- We need 100 a year of the piece that grips the butter in a hand-held corn butterer.
- It lies on the flat floor of a blind pocket, 64 × 25 mm and 20 mm deep, with sharp corners. Datum: centre of that floor, z toward the mouth.
- A cold butter block, 63.5 × 23 mm and 31.75 mm high, is pressed onto it with up to 100 N. The block must stay on when the tool is upside down.
- Ears of corn ride on the pocket's rim. The end of the thinnest, 35 mm, can dip 5.3 mm into the mouth, and must clear this piece by at least 5 mm.
- A table knife scrapes the pocket out and may catch any one point with 15 N sideways.
- It meets hot fat, food and washing-up water.

The knife decides the material. Butter needs slim points to grip it, and a slim point loaded sideways bends hard. Each cone here is 6 mm high, 4 mm at the root and 1.4 mm at the tip. Its worst section lies 1.6 mm below the tip, 2.1 mm thick: 32 × 15 × 1.6 / (π × 2.1³) = 26 MPa. Filament-printed ABS holds about 18 MPa across its layers; sintered PA12 holds about 42 when cool, and bears hot fat. Scraping it hot needs a test. Sintered nylon is also porous: bare, it would soak up fat and harbour germs. So it is a food-contact grade and, once glued in, gets a coat of food-contact epoxy rated for 100 °C over its face, spikes and seam. The scraping test must also show that the knife leaves this coat whole.

Eighteen cones, six by three at 10 × 7.8 mm, spread the grip under the whole block. Tips are rounded 0.6 mm, since a sharp point would be too frail, and roots are filleted 0.6 mm.

The base is 63.4 × 24.4 mm, which leaves 0.3 mm a side for glue. It is only 2.6 mm thick, because the floor backs it everywhere. The tips end 8.6 mm up, 6.1 mm clear of the thinnest ear; the coat takes some 0.1 mm of that. A chamfer round the back leads it in.

The model, in CadQuery:

```python
"""Spike plate."""

import cadquery as cq

GLUE_GAP = 0.3  # a side, round the plate: more than the printer's 0.25
EDGE_BREAK = 0.4
POCKET_LENGTH, POCKET_WIDTH = 64, 25  # US butter stick, 31.75 square: two lengths of 23 cut off it lie side by side
PLATE_THICKNESS = 2.6
SPIKE_COUNT, SPIKE_PITCH = (6, 3), (10, 7.8)
SPIKE_ROOT_D, SPIKE_HEIGHT = 4, 6
SPIKE_TIP_D, SPIKE_TIP_R = 1.4, 0.6  # a rounded point: a sharp one would print too frail for a knife
SPIKE_ROOT_R = 0.6

# Sintered PA12 of a food-contact grade; once glued in, it is coated with food-contact epoxy rated for 100 C
plate = (
    cq.Workplane("XY")
    .rect(POCKET_LENGTH - 2 * GLUE_GAP, POCKET_WIDTH - 2 * GLUE_GAP)
    .extrude(PLATE_THICKNESS)
    # Lead-in, and room for glue in the pocket's corners
    .faces("<Z")
    .edges()
    .chamfer(EDGE_BREAK)
)
spike = cq.Solid.makeCone(SPIKE_ROOT_D / 2, SPIKE_TIP_D / 2, SPIKE_HEIGHT)
spikes = (
    cq.Workplane("XY", origin=(0, 0, PLATE_THICKNESS))
    .rarray(*SPIKE_PITCH, *SPIKE_COUNT)
    .eachpoint(lambda loc: spike.moved(loc))
)
plate = plate.union(spikes)
plate = plate.edges("%CIRCLE").edges("<Z").fillet(SPIKE_ROOT_R)
plate = plate.faces(">Z").edges().fillet(SPIKE_TIP_R)

result = plate
```
